A ladder-shaped frame rides ahead of a seabed crawler and carries electrodes. Its two long cross bars need five identical ribs between them, ten a year.

- The cross bars are square aluminium tube, 30 mm, with their centres 480 mm apart. The ribs lie level with them.
- Datum: the rib's middle. Three of the five ribs carry an electrode there, hung below by a vertical M8 bolt through the rib.
- An electrode that meets a stone pushes with 100 N at 250 mm below the rib before it folds away.
- The middle rib may also carry a 5 kg instrument.
- The frame stands far out on a hinged arm, so weight matters.
- It dives to 300 m; sealed hollows are not allowed.

Low weight decides the section: 30 × 30 × 2 mm box in 6061, the same height as the cross bars, so the frame is flat and can be welded on a table. Sawn square to 450 mm, it just fills the space between the bars.

A 14 mm hole passes vertically through the middle and takes a welded-in sleeve for the M8 bolt; without one, tightening would dent the 2 mm walls. Ribs without an electrode get the same hole, so there is one piece to make and a spare place to hang a sensor.

A caught electrode puts 100 N × 0.265 m = 26.5 N m into the rib, measured to its mid-height, half to each side. At the hole, where 1.1 cm³ is left, that is about 12 MPa.

The cross bars close both ends. A 6 mm hole through both walls, 45 mm from the middle, lets out the weld's gas and lets the sea in.

The part in CadQuery (millimetres):

```python
"""Array rib. It is drawn along z from one end, so its middle is at z = 225; x points up."""

import cadquery as cq

SLEEVES = {8: (14, 2.5), 10: (16, 2.5), 12: (20, 3), 20: (25, 2)}  # crush sleeves by bolt: tube and wall


def through(section, z, d, y=0):
    """A hole through both walls of a bar, along x."""
    return cq.Workplane("YZ").center(y, z).circle(d / 2).extrude(section[0] / 2, both=True)


BOX30 = (30, 30, 2)
w, h, wall = BOX30
ARRAY_X = (2345, 2825)
RIB_L = ARRAY_X[1] - ARRAY_X[0] - w

r = 2 * wall

bore = (
    cq.Workplane("XY")
    .rect(w - 2 * wall, h - 2 * wall)
    .extrude(RIB_L)
    .edges("|Z")
    .fillet(r - wall)
)

result = (
    cq.Workplane("XY")
    .rect(w, h)
    .extrude(RIB_L)
    .edges("|Z")
    .fillet(r)
    .cut(bore)
    # Where a bolt passes a hollow bar, its hole takes a welded-in sleeve.
    .cut(through(BOX30, RIB_L / 2, SLEEVES[8][0]))
    # A welded hollow bar: a hole lets the weld's gas out and the sea in.
    .cut(through(BOX30, round(0.4 * RIB_L), 6))
)
```
